Two pads hold up the tail of a 12.6 g robot that stands on still water and leaps from it. They must not get wet, and each carries up to 3 g at rest. Please keep the dimple in the water under 3 mm deep. The leap lifts the nose, so the tail needs support well behind its foot.

Measure from the robot's centre plane and from the foot's rear face. The foot, 4 mm wide and 2.4 mm long, comes down through the pad from 13.5 to 17.5 mm out. A 1 mm plastic sole under the pad starts at the foot and runs 26 mm back and outward, and the pad is glued onto it. The second pad is its mirror image. A landing puts 1 N on one pad. Ten a year, as light as possible.

For 3 g and a 3 mm dimple the pad needs 10 cm². I take 60 × 30 mm with 13 mm corner radii, about 16 cm², which brings the dimple down to 1.8 mm. The long side runs fore and aft, and 50 mm of it lies behind the foot, where the leap loads the tail.

The material is open-cell nickel foam, 1.6 mm thick and 250 g/m², so a pad weighs 0.4 g. It is laser-cut from sheet and made water-repellent afterwards; treating the sheet first would leave the cut edges bare.

A notch in the inner edge, 2.5 mm long, lets the foot through with 0.05 mm on each side. It opens to the edge, since a closed hole would leave a strip of foam under 1 mm wide there. The outline is flat and has no top or bottom, so the other side takes the same pad turned over.

The part in FreeCAD (millimetres):

```python
"""Rear pad, as it lies on the robot's right.

The origin is the middle of its underside, 27.5 mm out from the robot's centre plane and 20 mm behind the foot's rear face.
x is outward, y forward and z up. PAD_FRONT and BAR_Y are measured from a line 39 mm ahead of the foot's rear face.
"""

import FreeCAD as App
import Part
from FreeCAD import Vector

GLUE_GAP = 0.05
FOAM = 1.6
PEG_L = 2.4
PAD_W, PAD_L, PAD_R, PAD_GAP, PAD_FRONT = 30, 60, 13, 25, -29
PAD_X = (PAD_GAP + PAD_W) / 2
BAR_Y = -39
BAR_SPAN = 35
BAR_END_W = PEG_L

pad = Part.makeBox(PAD_W, PAD_L, FOAM, Vector(-PAD_W / 2, -PAD_L / 2, 0))
pad = pad.makeFillet(PAD_R, [e for e in pad.Edges if e.BoundBox.ZLength > FOAM / 2])

# notch for the crossbar's foot
notch_x = BAR_SPAN / 2 + GLUE_GAP - PAD_X
notch_y = BAR_Y - GLUE_GAP - PAD_FRONT + PAD_L / 2
notch = Part.makeBox(PAD_W, BAR_END_W + 2 * GLUE_GAP, FOAM, Vector(notch_x - PAD_W, notch_y, 0))

result = pad.cut(notch)
Part.show(result)
```
